This shell closes the gear room of a small car steering servo and bolts it to the car; 100,000 are needed a year. From the seam's middle, with X along it: the seam is 35.8 x 14.9 mm, with a spigot of 33.7 x 12.8 mm rising 0.6 mm, and four 1.6 mm screws at X ±16.3, Y ±5.8 reach 4 mm up. Four car posts on 42.8 x 7.8 mm need open 4.1 mm slots with 2.9 mm mouths, seated at 2.8 mm. A 7 mm bush at X -6.35 spans heights 10.7 to 12.8 round a 4.97 mm shaft that leaves through the top, and pins of 1.5 and 1.2 mm at X 1.85 and 8.6 end at 11.3. The pins' spacing scatters by 0.11 mm. Gears up to 12.04 mm across reach 10 mm high. A 1.6 mm wide rib on the shaft, 4.9 mm long and 7.5 to 10.5 mm up, must stop 90 degrees either side of -X with 60 N. A saver turns above 13.9 mm.

The shell must locate a bush and two pins, carry the mounts and stop the shaft, so all of that goes into one PA6-GF30 injection moulding. It parts under the ears, where the outline is widest, and drafts 0.6 degrees both ways.

Walls are 1 mm, which leaves about 12.7 mm inside for the widest gear, 12.04 mm across. The ears are 2.3 mm thick, with 0.35 mm blends at their roots, because the steering load leaves through them.

The bush seat is 0.04 mm under the bush's size, and a lip above it stops the bush from being pushed through. The 1.2 mm pin gets a round socket. The 1.5 mm pin gets a slot with 0.15 mm of float each way along the line of the pins, which takes up the 0.11 mm scatter while its flanks still hold the pin sideways.

Two ribs, 1.8 mm thick and joined to the side walls, stop the shaft. The 1.4 mm pilots let the screws form their own thread.

CAD program (CadQuery, mm):

```python
"""Top case. Z = 0 lies 16.7 mm below the seam; X and Y start at the seam's middle."""

import cadquery as cq
from math import radians, tan

DRAFT = 0.6
SLOPE = tan(radians(DRAFT))
LEAD_IN = 0.3
EDGE_R, ROOT_R = 0.2, 0.35  # outside edges and inside corners of the mouldings
CASE_L, CASE_W, CASE_R = 35.8, 14.9, 0.6  # at the parting line under the ears; the draft narrows it both ways
WALL = 1.0
SEAM_Z = 16.7
SCREW_X, SCREW_Y = 16.3, 5.8
SCREWS = [(i * SCREW_X, j * SCREW_Y) for i in (-1, 1) for j in (-1, 1)]
TUNNEL_BOSS_D = 3.3
PILOT_D = 1.4
PILOT_Z = 24.5
EAR_Z, EAR_T, EAR_SPAN = 19.5, 2.3, 49.0
EAR_HOLE_X, EAR_HOLE_Y, EAR_HOLE_D, EAR_MOUTH = 21.4, 3.9, 4.1, 2.9
EAR_MARKS, MARK_DEPTH = [(20.2, 0, 2.4), (23.5, -6.4, 1.4), (23.5, 6.4, 1.4)], 0.1  # ejector marks: (x, y, across)
SHOULDER_Z, LEDGE_Z, ROOF_Z = 25.5, 28.5, 28.8
LEDGE_X, STEP_X, STEP_Z = 9.5, 10.2, 27.6
ROOF_X, ROOF_FOOT_X, ROOF_W = (-13.7, 14.2), (-15.9, 16.6), 13.2
PANEL_X, PANEL_L, PANEL_W, PANEL_RIM, PANEL_H = 7.25, 8.4, 12.8, 0.6, 0.3
DIMPLE_X, DIMPLE_D, PIP_D = 6.0, 1.8, 0.6
BOSS_D, BOSS_Z = 12.6, 29.4
NECK_D, NECK_Z = 8.8, 30.3
CEILING_Z, SOCKET_Z, SOCKET_TOP_Z = 27.6, 26.8, 28.1
MESH_1 = (0.3, 8, 37)
MESH_4 = (0.4, 12, 29)
OUTPUT_X = -6.35
CENTRE_X = OUTPUT_X + MESH_4[0] * (MESH_4[1] + MESH_4[2]) / 2
MOTOR_X = CENTRE_X + MESH_1[0] * (MESH_1[1] + MESH_1[2]) / 2
CENTRE_PIN_D = 1.5
BRIDGE_PIN_D = 1.2
PIN_BOSS_D = 3.4
PIN_LEAD_IN = 0.2
SOCKET_PLAY = 0.01
SOCKET_FLOAT = 0.15  # each way along the line of the pins, in the centre pin's slotted socket
STOP_W = 1.6
STOP_RIB_T = 1.8
STOP_RIB_Y = 3.6
STOP_RIB_Z = 24.9
BUSH_D, BUSH_BORE, BUSH_H, BUSH_Z, BUSH_GRIP = 7.0, 5.0, 2.1, 27.4, 0.04  # knurled outside


def level(z, down=False, x=0, y=0):
    """The workplane at height z, looking up or down."""
    return cq.Workplane(cq.Plane((x, y, z), (1, 0, 0), (0, 0, -1 if down else 1)))


def peg(d, z0, z1, x=0, y=0, draft=DRAFT):
    """A round boss or hole, d across at z0, that narrows toward z1 by its draft."""
    high = abs(z1 - z0)
    foot, way = cq.Vector(x, y, z0), cq.Vector(0, 0, -1 if z1 < z0 else 1)
    if draft:
        solid = cq.Solid.makeCone(d / 2, d / 2 - high * tan(radians(draft)), high, foot, way)
    else:
        solid = cq.Solid.makeCylinder(d / 2, high, foot, way)
    return cq.Workplane(obj=solid)


def mouth(d, z, x=0, y=0, size=LEAD_IN):
    """The lead-in of a hole of d that starts at z and goes up."""
    return peg(d + 2 * size, z, z + 1.5 * size, x, y, 45)


def rib(length, width, z0, z1, x=0, y=0, draft=DRAFT):
    """A rectangular rib or pocket, length x width at z0, that narrows toward z1 by its draft."""
    return level(z0, z1 < z0, x, y).rect(length, width).extrude(abs(z1 - z0), taper=draft)


def room(length, width, corner_d=TUNNEL_BOSS_D, blend=0.6):
    """The outline of a shell's inside, less the four screw bosses."""
    return (
        cq.Sketch()
        .rect(length, width)
        .push(SCREWS)
        .circle(corner_d / 2, mode="s")
        .clean()
        .reset()
        .vertices()
        .fillet(blend)
    )


def side_profile(drop=0.0):
    """What lies above the shoulders and ledges, seen from the side."""
    end, top = CASE_L / 2, ROOF_Z + 2
    line = [(-end, SHOULDER_Z), (-LEDGE_X, LEDGE_Z), (LEDGE_X - drop / 2, LEDGE_Z), (STEP_X - drop / 2, STEP_Z), (end, SHOULDER_Z)]
    points = [(x, z - drop) for x, z in line] + [(end, top), (-end, top)]
    return cq.Workplane("XZ").polyline(points).close()


def roof_sections(inset=0.0):
    """Foot and top of the raised roof."""
    rise, sections = (ROOF_Z - inset - SHOULDER_Z) / (ROOF_Z - SHOULDER_Z), []
    for z, share in ((SHOULDER_Z - 1 - inset, (-1 - inset) / (ROOF_Z - SHOULDER_Z)), (ROOF_Z - inset, rise)):
        x0, x1 = (foot + (top - foot) * share for foot, top in zip(ROOF_FOOT_X, ROOF_X))
        outline = level(z, x=(x0 + x1) / 2).rect(x1 - x0 - 2 * inset, ROOF_W - 2 * inset + 2 * (ROOF_Z - z) * SLOPE)
        sections.append(outline.val())
    return sections


def top_room():
    """The gear room: it follows the shoulders and the roof at one wall's distance."""
    roof = cq.Workplane(obj=cq.Solid.makeLoft(roof_sections(ROOF_Z - CEILING_Z), True))
    roof = roof.edges(">Z").fillet(ROOT_R)
    shoulders = side_profile(1.1 * WALL).extrude(CASE_W, both=True).cut(roof)
    return (
        level(SEAM_Z)
        .placeSketch(room(CASE_L - 2 * WALL, CASE_W - 2 * WALL))
        .extrude(CEILING_Z - SEAM_Z, taper=DRAFT)
        .cut(shoulders)
    )


def raised_roof():
    roof = cq.Workplane(obj=cq.Solid.makeLoft(roof_sections(), True))
    return roof.edges("not <Z").fillet(EDGE_R)


def ears():
    """Both mounting ears as one plate, with four open holes."""
    holes = [(end * EAR_HOLE_X, side * EAR_HOLE_Y) for end in (-1, 1) for side in (-1, 1)]
    mouths = [(end * (EAR_HOLE_X + EAR_HOLE_D / 2), side * EAR_HOLE_Y) for end in (-1, 1) for side in (-1, 1)]
    outline = (
        cq.Sketch()
        .rect(EAR_SPAN, CASE_W)
        .vertices()
        .fillet(CASE_R)
        .reset()
        .push(holes)
        .circle(EAR_HOLE_D / 2, mode="s")
        .reset()
        .push(mouths)
        .rect(EAR_HOLE_D, EAR_MOUTH, mode="s")
        .clean()
        .reset()
        .vertices()
        .filter(
            lambda v: abs(v.Center().x) > EAR_HOLE_X
            and abs(abs(abs(v.Center().y) - EAR_HOLE_Y) - EAR_MOUTH / 2) < 0.01
        )
        .fillet(ROOT_R)
    )
    plate = level(EAR_Z).placeSketch(outline).extrude(EAR_T, taper=DRAFT)

    # Blends at the roots, above and below
    blend = (
        cq.Sketch()
        .rect(CASE_L + 2 * ROOT_R - 0.1, EAR_T + 2 * ROOT_R)
        .vertices()
        .circle(ROOT_R, mode="s")
        .reset()
    )
    roots = (
        cq.Workplane("XZ", origin=(0, 0, EAR_Z + EAR_T / 2))
        .placeSketch(blend)
        .extrude(CASE_W / 2 - CASE_R, both=True)
    )
    return plate.union(roots)


outline = cq.Sketch().rect(CASE_L, CASE_W).vertices().fillet(CASE_R).reset()
case = (
    level(EAR_Z)
    .placeSketch(outline)
    .extrude(LEDGE_Z + 1 - EAR_Z, taper=DRAFT)
    .union(level(EAR_Z, down=True).placeSketch(outline).extrude(EAR_Z - SEAM_Z, taper=DRAFT))
    .cut(side_profile().extrude(CASE_W, both=True))
)
case = case.edges().filter(lambda e: e.BoundingBox().zmin > SHOULDER_Z - 0.1).fillet(EDGE_R)
case = case.union(raised_roof()).union(ears())
for end in (-1, 1):
    for x, y, d in EAR_MARKS:
        case = case.cut(peg(d, EAR_Z, EAR_Z + MARK_DEPTH, end * x, y, draft=10))

# Framed label panel with its dimple, and the output boss
case = (
    case.union(rib(PANEL_L, PANEL_W, ROOF_Z, ROOF_Z + PANEL_H, x=PANEL_X, draft=5))
    .cut(rib(PANEL_L - 2 * PANEL_RIM, PANEL_W - 2 * PANEL_RIM, ROOF_Z + PANEL_H, ROOF_Z + 0.1, PANEL_X, draft=5))
    .cut(peg(DIMPLE_D, ROOF_Z + 0.1, ROOF_Z - 0.15, DIMPLE_X, draft=70))
    .union(peg(PIP_D, ROOF_Z - 0.15, ROOF_Z + 0.05, DIMPLE_X, draft=10))
    .union(peg(BOSS_D, ROOF_Z, BOSS_Z, OUTPUT_X, draft=3).edges(">Z").fillet(0.3))
    .union(peg(NECK_D, BOSS_Z, NECK_Z, OUTPUT_X, draft=3))
)

# Gear room, travel stops, bush seat and screw pilots
case = case.cut(top_room())
for side in (-1, 1):
    reach = CASE_W / 2 - WALL / 2 - STOP_RIB_Y
    case = case.union(
        rib(STOP_RIB_T, reach, CEILING_Z + 0.1, STOP_RIB_Z, x=OUTPUT_X + (STOP_W + STOP_RIB_T) / 2, y=side * (STOP_RIB_Y + reach / 2))
    )
case = (
    case.cut(peg(BUSH_D - BUSH_GRIP, CEILING_Z, BUSH_Z + BUSH_H, OUTPUT_X, draft=0))
    .cut(mouth(BUSH_D, CEILING_Z, OUTPUT_X))
    .cut(peg(BUSH_BORE + 0.4, BUSH_Z + BUSH_H, NECK_Z, OUTPUT_X, draft=2))
)
for x, y in SCREWS:
    case = case.cut(peg(PILOT_D, SEAM_Z, PILOT_Z, x, y)).cut(mouth(PILOT_D, SEAM_Z, x, y))

# A round socket for the bridge pin, and a slot for the centre pin, whose meshes' separating forces nearly cancel
for x in (CENTRE_X, MOTOR_X):
    case = case.union(peg(PIN_BOSS_D, CEILING_Z, SOCKET_Z, x, draft=5))
case = case.cut(peg(BRIDGE_PIN_D + SOCKET_PLAY, SOCKET_Z, SOCKET_TOP_Z, MOTOR_X, draft=0))
case = case.cut(mouth(BRIDGE_PIN_D, SOCKET_Z, MOTOR_X, size=PIN_LEAD_IN))
for room_across, deep, lean in ((SOCKET_PLAY, SOCKET_TOP_Z - SOCKET_Z, 0), (2 * PIN_LEAD_IN, 1.5 * PIN_LEAD_IN, 45)):
    across = CENTRE_PIN_D + room_across
    case = case.cut(level(SOCKET_Z, x=CENTRE_X).slot2D(2 * SOCKET_FLOAT + across, across).extrude(deep, taper=lean))

result = case
```
